Inside the rotating bell of a small outrunner motor, fourteen magnets need a path for their flux and a fixed spacing. This ring provides both. Each craft has four motors, so 1,200 are needed a year.

- Outside: it is bonded in the aluminium bell's bore, 26.94 mm, and stops on a ledge whose inner diameter is 23.6 mm.
- Inside: the magnets are arcs of 20 degrees, 7 mm long, 24.3 mm over their backs and 22.4 mm over their faces. They are bonded in, evenly spaced.
- Flux: about 1.1 T crosses each magnet's face, which is 3.9 mm wide. Half of it turns each way in the ring.
- Speed: up to 26,600 rpm, at which each magnet presses outward with about 18 N.
- Torque: 0.19 N m at peak.

Damp air gets in through the open bell.

Flux decides the material: it has to be a soft magnetic steel. S235 is cheap and saturates near 2 T. Half a magnet's flux, 1.1 T over 1.95 mm, passes through a wall of 1.26 mm, which gives 1.7 T. Below about 1.07 mm the wall would saturate.

The ring is 26.88 mm outside and 24.36 mm inside between its ribs, which leaves about 0.03 mm all round for adhesive on both faces. It is 7 mm long, the same as the magnets. A 0.3 mm chamfer at the top clears the corner of the bell's ledge.

Fourteen ribs, broached into the bore, set the spacing, so the fitter needs no jig. The gaps between magnets are about 1.2 mm wide at their backs, and the ribs are 1.1 mm. They stand 0.33 mm high, which locates a magnet by its back and stays well clear of the air gap. Zinc plating keeps off rust.

CAD program (CadQuery, mm):

```python
"""Flux ring."""

import cadquery as cq

RING_OD, RING_ID, RING_L, RIB_ID, RIB_W = 26.88, 24.36, 7, 23.7, 1.1  # a rib between each two magnets; the wall carries their flux at under 1.7 T
MAGNETS = 14
MAGNET_ARC = 20
LEAD_IN = 0.3

RIB_ANGLES = [360 * (k + 0.5) / MAGNETS + MAGNET_ARC / 2 for k in range(MAGNETS)]


def make_flux_ring():
    """Its ribs space the magnets. The bell's skirt below it takes the putty that balances the rotor, to grade G6.3."""
    ring = (
        cq.Workplane("XY")
        .circle(RING_OD / 2)
        .extrude(RING_L)
        .faces(">Z")
        .edges()
        .chamfer(LEAD_IN)
        .faces(">Z")
        .workplane()
        .hole(RIB_ID)
    )
    ribs = (
        cq.Workplane("XY")
        .polarArray(RING_ID / 2, RIB_ANGLES[0], 360, MAGNETS)
        .rect(2, RIB_W)
        .extrude(RING_L)
    )
    pockets = cq.Workplane("XY").circle(RING_ID / 2).extrude(RING_L).cut(ribs)
    return ring.cut(pockets)


result = make_flux_ring()
```
